Please lay out the plate that carries the controls on a service robot's back. It closes a 134 x 41 mm opening with 11 mm corner radii in a flat part of the 4 mm nylon wall, long side level. Rain can run down the wall, so the joint must take a seal.

It carries, in one row:
- a snap-in rocker switch, cut-out 19.2 x 13 mm, rim 21 x 15 mm, for panels of 0.8 to 2.5 mm;
- a fuse holder, M12, with a 15 mm head and an 18 mm nut behind;
- a charging socket, M12, with a 13.8 mm head and a 14 mm nut behind;
- a volume control with an M7 bush, a 15 mm knob, and a locating tab 7.8 mm from its axis;
- a push button, M12, with a 14 mm head.

Staff use them daily, with a charging plug that often misses. Allow a 50 N push anywhere. 300 a year.

A plug that scrapes the face every night would wear through paint, so the plate is bare 304 stainless. It is flat, and one laser cut makes the outline and every hole without tooling.

Thickness is 1.5 mm, in the middle of what the rocker's snaps accept. With 50 N at the rocker's 19.2 mm cut-out, the widest hole, a 40 mm wide strip across the opening sees 50 x 41 / 4 = 513 N mm on 7.8 mm³: 66 MPa, a third of the 205 MPa at which 304 yields.

The plate is 150 x 50 mm, which laps the opening by 8 mm at the ends and 4.5 mm above and below. There it is bedded on a 3 mm bead of neutral-cure silicone, all round the opening. A rubber seal wouldn't keep rain out along the long sides: their screws stand 140 mm apart, and a seal that presses back with only 0.1 N/mm under each side bows the plate by about 0.4 mm. Silicone fills the gap while it is soft, and doesn't press back. The screws lie outside the bead, so they go in wet with silicone too. To take the plate off, the bead is cut with a thin blade, and a new one is laid afterwards. Four 3.8 mm screw holes sit at (±70, ±20), where the opening's round corners leave the most wall.

The controls stand at x = 51, 24, 0, -24 and -52, with at least 9 mm between them in front for fingers. The controls' round holes are 0.3 mm over their threads. A 3 mm hole takes the volume control's tab, so that it can't turn with its knob. This hole reaches 1.8 mm past the knob's edge, open to rain, so it is filled with the same silicone once the control's nut is tight, before the knob goes on.

The model, in CadQuery:

```python
"""Switch panel, bedded on a bead of silicone."""

import cadquery as cq

PANEL = (150, 50)
PANEL_T = 1.5
PANEL_SCREWS = (140, 40)
PANEL_HOLE = 3.8
ROCKER_X, FUSE_X, JACK_X, VOLUME_X, RELEASE_X = 51, 24, 0, -24, -52
FUSE_D = 12
JACK_D = 12
ROCKER_SWITCH_CUT_L = 19.2  # cut-out length
ROCKER_SWITCH_CUT_W = 13  # cut-out width
POTENTIOMETER_BUSH = 7  # bush thread, major diameter
POTENTIOMETER_TAB_Y = 7.8  # locating tab, from the shaft's axis along x
PUSH_BUTTON_BARREL = 12  # barrel thread, major diameter

panel = (
    cq.Workplane("XY")
    .rect(*PANEL)
    .extrude(PANEL_T)
    .edges("|Z")
    .fillet(5)
)
panel = panel.cut(
    cq.Workplane("XY")
    .rarray(*PANEL_SCREWS, 2, 2)
    .circle(PANEL_HOLE / 2)
    .extrude(PANEL_T)
)
panel = panel.cut(  # keeps the potentiometer from turning, and is filled with silicone
    cq.Workplane("XY")
    .center(VOLUME_X + POTENTIOMETER_TAB_Y, 0)
    .circle(1.5)
    .extrude(PANEL_T)
)
panel = panel.cut(
    cq.Workplane("XY")
    .center(ROCKER_X, 0)
    .rect(ROCKER_SWITCH_CUT_L, ROCKER_SWITCH_CUT_W)
    .extrude(PANEL_T)
)
for x, d in ((FUSE_X, FUSE_D), (JACK_X, JACK_D), (VOLUME_X, POTENTIOMETER_BUSH), (RELEASE_X, PUSH_BUTTON_BARREL)):
    panel = panel.cut(cq.Workplane("XY").center(x, 0).circle(d / 2 + 0.15).extrude(PANEL_T))

result = panel
```
